This link joins the shoulder ball of a toy robot to its forearm. A child sets both joints by hand.

Datum: the lift pivot; x outward, y rearward, z up, with the arm hanging.

- Pivot: a 5 mm post along y, which its draft widens to 5.2 mm at the front, in a slot of the ball that reaches 3.7 mm to each side of the middle. Round the post the ball's hubs stand in to 3.6 mm from the middle. An O-ring of 1 mm cord on the post, at the rear, needs a gap of 0.78 mm.
- The ball's centre is 2.5 mm inboard, and its outside radius 14.2 mm.
- Lift: 0 to 60 degrees. The slot's lower end, 4.5 mm inboard, is the lower stop; the ball's inner wall, 7.1 mm inboard, the upper.
- Elbow: an axis along x at z = -21.2. The forearm's cheeks stand at x = ±4.52, with 4.2 mm holes at least 2.2 mm deep. Another such O-ring goes against the inner cheek.
- The elbow bends from -10 to 80 degrees. There the ends of the forearm's notch stop on the link's back, 5.2 mm behind the elbow's axis, and on its front, 3.6 mm ahead of it. The notch's corners at the front stop are filled by a 1.2 mm bevel.
- Load: a brief 67 N pull along the arm.
- 200,000 a year.

Pivot eye, elbow pegs and stops all come out of the mould in one ABS piece, so the arm needs no separate elbow pin.

The head is 7.2 mm thick to fill the slot, with a radius of 10.8 mm round the pivot, and its corner meets the ball's inner wall at 60 degrees. At the rear the eye is recessed by 0.78 mm for the O-ring. Pockets from both sides leave a 1.6 mm web, so the head cools evenly. These pockets are 2.8 mm deep, and without draft they would drag on both halves of the mould, so they narrow toward the web by 0.7 degrees a side.

Below the ball the bar is 9 mm wide and grows rearward to 8.8 mm deep. It is cored out from the back, up to z = -13.2. The head's pockets end at z = -12, so a wall of 1.2 to 1.4 mm is left between them. A core that ended below the step under the ball, at z = -16.1, would leave a solid block 4.1 mm thick that would sink. So the core cuts up to 1.2 mm into that step; the 32 mm² of section left there carries the 67 N at 2 MPa. The bar's front edges are bevelled to clear the forearm when it bends.

The elbow pegs are 4 mm thick and stand out 2 mm. The inner side of the bar steps back to leave the ring's gap, so that peg has the longer lever: 33.5 N × 1.8 mm / 6.3 mm³ = 10 MPa, well below yield.

The model, in CadQuery:

```python
"""Left upper arm."""

import math
import cadquery as cq

WALL = 1.5
DRAFT = 1.0
CORE_DRAFT = 0.7  # the link's outline, its round holes and the head's pockets
SEAT_X = -6.15
BAND_R = 14.2
LIFT = (0, 60)
LIFT_X, LINK_T, LINK_W, LINK_BACK, LINK_HEAD_R, LINK_L = 2.5, 7.2, 9, 5.2, 10.8, 21.2
PIVOT_D = 5
ELBOW_D = 4
ELBOW_PEG = 2
ELBOW_BEVEL = 1.2
CORD_GAP = 0.78
RUN = 0.2

FRONT = cq.Plane.named("XZ")  # across, up, forward


def polar(radius, angle, about=(0, 0)):
    return about[0] + radius * math.cos(math.radians(angle)), about[1] + radius * math.sin(math.radians(angle))


def slope(angle):
    return math.tan(math.radians(angle))


def peg(at, z0, z1, d):
    """A pin or hole that is d across at z0, and widens by its draft toward z1."""
    length = abs(z1 - z0)
    return cq.Solid.makeCone(d / 2, d / 2 + length * slope(CORE_DRAFT), length,
                             FRONT.toWorldCoords((*at, z0)), FRONT.zDir * math.copysign(1, z1 - z0))


def rectangle(x0, x1, y0, y1):
    return cq.Wire.makePolygon([cq.Vector(x0, y0), cq.Vector(x1, y0), cq.Vector(x1, y1), cq.Vector(x0, y1)], close=True)


def prism(wire, z0, z1, draft=CORE_DRAFT):
    """The outline at z0, extruded forward to z1; it narrows by its draft."""
    end = wire.offset2D(-abs(z1 - z0) * slope(draft), "intersection")[0]
    solid = cq.Solid.makeLoft([wire.moved(cq.Location((0, 0, z0))), end.moved(cq.Location((0, 0, z1)))])
    return solid.moved(cq.Location(FRONT))


BALL_FACE = SEAT_X + 0.03
CHEEK = LINK_W / 2 + 0.02
POCKET_TOP = -13.2  # below the ball the link is thicker, and cored out from the back, up to a thin wall under the head's pockets
LINK_HEAD_END = math.degrees(math.acos((BALL_FACE + WALL - LIFT_X) / LINK_HEAD_R)) - LIFT[1]  # its corner stops on the ball's inner wall


def bar_pocket():
    wire = rectangle(2.1 - LINK_W / 2, LINK_W / 2 - 1.4, -LINK_L - 1.2, POCKET_TOP)
    return prism(wire.fillet2D(0.5, wire.Vertices()), -LINK_BACK - 1, LINK_T / 2 - 1.5, DRAFT)


def elbow_corner(s, grow):
    """The bevel of the link's front edges, which the forearm's notch follows."""
    x, y, bevel = LINK_W / 2 + 1, -LINK_T / 2 - 1, ELBOW_BEVEL + grow + 2
    return [(s * x, y), (s * (x - bevel), y), (s * x, y + bevel)]


def upper_arm():
    """The black link; its origin is the pivot in the ball."""
    w, t = LINK_W / 2, LINK_T / 2
    foot = math.degrees(math.asin(w / LINK_HEAD_R)) - 90
    side_view = (
        cq.Workplane("XY")
        .moveTo(*polar(LINK_HEAD_R, LINK_HEAD_END))
        .lineTo(*polar(6.4, 115))
        .threePointArc(polar(6.4, 150), polar(6.4, 190))
        .lineTo(-w, -7)
        .lineTo(-w, t + 0.3 - LINK_L)
        .lineTo(CORD_GAP - CHEEK, t - LINK_L)
        .lineTo(CORD_GAP - CHEEK, -LINK_L - t - 1)
        .lineTo(w, -LINK_L - t - 1)
        .lineTo(*polar(LINK_HEAD_R, foot))
        .threePointArc((LINK_HEAD_R, 0), polar(LINK_HEAD_R, LINK_HEAD_END))
        .close()
        .val()
    )
    pocket = (
        cq.Face.makeFromWires(side_view.offset2D(-1.4, "intersection")[0])
        .intersect(cq.Face.makeFromWires(rectangle(-15, 15, -12, 15)))
        .Faces()[0]
        .outerWire()
    )

    link = cq.Workplane(obj=prism(side_view, 0, t)).union(cq.Workplane(obj=prism(side_view, 0, -LINK_BACK)))
    profile = (
        cq.Workplane("YZ")  # back, up, outward
        .moveTo(-t, -LINK_L)
        .lineTo(-t, 15)
        .lineTo(LINK_BACK, 15)
        .lineTo(LINK_BACK, 1 - LINK_L)
        .lineTo(*polar(t, -35, (0, -LINK_L)))
        .threePointArc((0, -LINK_L - t), (-t, -LINK_L))
        .close()
        .extrude(15, both=True)
    )
    link = link.intersect(profile)
    link = link.cut(peg((-LIFT_X, 0), -t, -LINK_BACK - 1, 2 * BAND_R + 0.4))  # the step follows the ball
    for s in (1, -1):
        link = link.cut(
            cq.Workplane("XY", origin=(0, 0, -LINK_L - t - 1))
            .polyline(elbow_corner(s, 0.15))
            .close()
            .extrude(LINK_L + t + 1 - 9.9)
        )
    for s in (1, -1):  # the head's pockets narrow toward the web, and leave a boss round the eye
        link = link.cut(cq.Workplane(obj=prism(pocket, s * (t + 0.1), s * 0.8)).cut(peg((0, 0), s * (t + 1), 0, PIVOT_D + 2.8)))

    peg_r, peg_end = ELBOW_D / 2, w + ELBOW_PEG
    link = link.union(
        cq.Workplane("XZ", origin=(0, 0, -LINK_L))
        .polyline([(-peg_end, 0), (0.04 - peg_end, peg_r - 0.3), (0.3 - peg_end, peg_r),
                   (peg_end - 0.3, peg_r), (peg_end - 0.04, peg_r - 0.3), (peg_end, 0)])
        .close()
        .revolve(360, (0, 0, 0), (1, 0, 0))
    )
    link = link.cut(bar_pocket())
    for s in (1, -1):
        link = link.cut(peg((0, 0), 0, s * (t + 1), PIVOT_D + RUN + 0.1))
    return link.cut(peg((0, 0), CORD_GAP - t, -t - 1, PIVOT_D + 3.4))  # room for the ring


result = upper_arm()
```
